A worm wheel drives a robot's flipper through a friction clutch that slips before the teeth break. This part is the clutch's sliding half. The datum is the wheel's middle plane, with z along the axis.

- Wheel: aluminium bronze, 24 mm wide. Its bore is 62 mm within 1 mm of the middle, and opens at 15° to the axis to 67.9 mm at each face.
- The far side of the wheel sits on a fixed cone of the flipper's tube.
- Tube: 50 mm in diameter, with four flats 45.2 mm across that end at z = −0.5. The part must slide on them and turn with them.
- A disc spring, 68 mm outside and 50.4 inside, presses from the near side with 9.7 kN.
- Both cones together must slip near 290 N m in grease, at a friction of 0.12.
- The faces wear, and the part must be able to follow.
- 240 a year.

The spring's 9.7 kN on a 15° cone presses with 9.7 / sin 15° = 37.5 kN. At a mean diameter of 65.2 mm and a friction of 0.12 that holds 147 N m, so two cones slip at 293.

The cone face runs from z = −12 to −2, which spreads the force over about 2,120 mm², or 18 MPa. It is turned from 42CrMo4, a hard partner for the bronze.

Its tip stops 1.5 mm before the end of the tube's flats, so it can move in as the faces wear. At the back a rim stands 1.3 mm out of the wheel. The spring is slightly wider than the wheel's mouth, and this rim keeps the two apart.

The milled bore has four flats 45.3 mm across, which leaves 0.05 mm a side to slide. The thinnest wall, at the tip, is still 6 mm.

The model, in build123d:

```python
"""Clutch cone. The wheel's middle plane, the brief's datum, lies at z = 70 here."""

import math
from collections import defaultdict
from build123d import *

LEAD_IN = 0.4  # chamfer on the rim's outer edge at the back; the bore has none
HERE = Location()
WAYS = {sign + axis: Vector(*(float(sign + "1") * (axis == k) for k in "xyz")) for sign in "+-" for axis in "xyz"}


def poly(*corners, r=0):
    """A sketch through corners (u, v) or (u, v, radius); r rounds those that name no radius."""
    if sum(a[0] * b[1] - b[0] * a[1] for a, b in zip(corners, corners[1:] + corners[:1])) < 0:
        corners = corners[::-1]
    rounds = defaultdict(list)
    for corner in corners:
        rounds[corner[2] if len(corner) > 2 else r].append(corner[:2])
    with BuildSketch() as sketch:
        Polygon(*[corner[:2] for corner in corners], align=None)
        for radius, points in rounds.items():
            if radius:
                fillet([v for v in sketch.vertices() if any(math.dist((v.X, v.Y), p) < 1e-4 for p in points)], radius)
    return sketch.sketch


def rect(u0, u1, v0, v1, r=0):
    return poly((u0, v0), (u1, v0), (u1, v1), (u0, v1), r=r)


def discs(d, *centres):
    with BuildSketch() as sketch:
        with Locations(*(centres or [(0, 0)])):
            Circle(d / 2)
    return sketch.sketch


def pad(sketch, start, end, axis="z", mode=Mode.ADD, at=HERE):
    """Extrudes a sketch along an axis, from one level to another."""
    plane = {"x": Plane.YZ.offset(start), "y": Plane.XZ.offset(-start), "z": Plane.XY.offset(start)}[axis]
    add([Solid.extrude(plane * face, WAYS["+" + axis] * (end - start)).moved(at) for face in sketch.faces()], mode=mode)


def pocket(sketch, start, end, axis="z", at=HERE):
    pad(sketch, start, end, axis, Mode.SUBTRACT, at)


def broken(profile, size):
    """A profile of (diameter, z) as (radius, z), its square outside corners chamfered. A third number is a corner's own chamfer."""
    points = [Vector(p[0] / 2, p[1]) for p in profile]
    sense = math.copysign(1, sum(a.cross(b).Z for a, b in zip(points, points[1:] + points[:1])))
    result = []
    for k, here in enumerate(points):
        back, ahead = here - points[k - 1], points[(k + 1) % len(points)] - here
        edge = profile[k][2] if len(profile[k]) > 2 else size
        if edge and here.X > 0 and sense * back.normalized().cross(ahead.normalized()).Z > 0.99 and min(back.length, ahead.length) > 2.2 * size:
            result += [here - back.normalized() * edge, here + ahead.normalized() * edge]
        else:
            result.append(here)
    return [(p.X, p.Y) for p in result]


def solid_of_revolution(profile, edge=0):
    with BuildPart() as body:
        revolve(Plane.XZ * poly(*broken(profile, edge)), Axis.Z)
    return body.part


def turn(*profile, at=HERE, edge=LEAD_IN, mode=Mode.ADD):
    """Revolves a closed profile of (diameter, z), at one place or several."""
    body = solid_of_revolution(profile, edge)
    add([place * body for place in (at if isinstance(at, list) else [at])], mode=mode)


WHEEL_W = 24
WORM_Z = 70
PIVOT_D, PIVOT_FLATS = 50, 45.2
CONE_D, CONE_ANGLE, CONE_BACK, CONE_TIP = 62, 15, WORM_Z - 13.3, WORM_Z - 2


def cone_at(z, middle=WORM_Z):
    return CONE_D + 2 * (abs(z - middle) - 1) * math.tan(math.radians(CONE_ANGLE)), z


def flats(play=0):
    half = (PIVOT_FLATS + play) / 2
    return rect(-half, half, -half, half)


outer, shoulder = cone_at(WORM_Z - WHEEL_W / 2)
with BuildPart() as cone:
    turn((0, CONE_BACK), (outer, CONE_BACK), (outer, shoulder), cone_at(CONE_TIP), (0, CONE_TIP))
    pocket(discs(PIVOT_D + 0.3) & flats(0.1), CONE_BACK, CONE_TIP)

result = cone.part
```
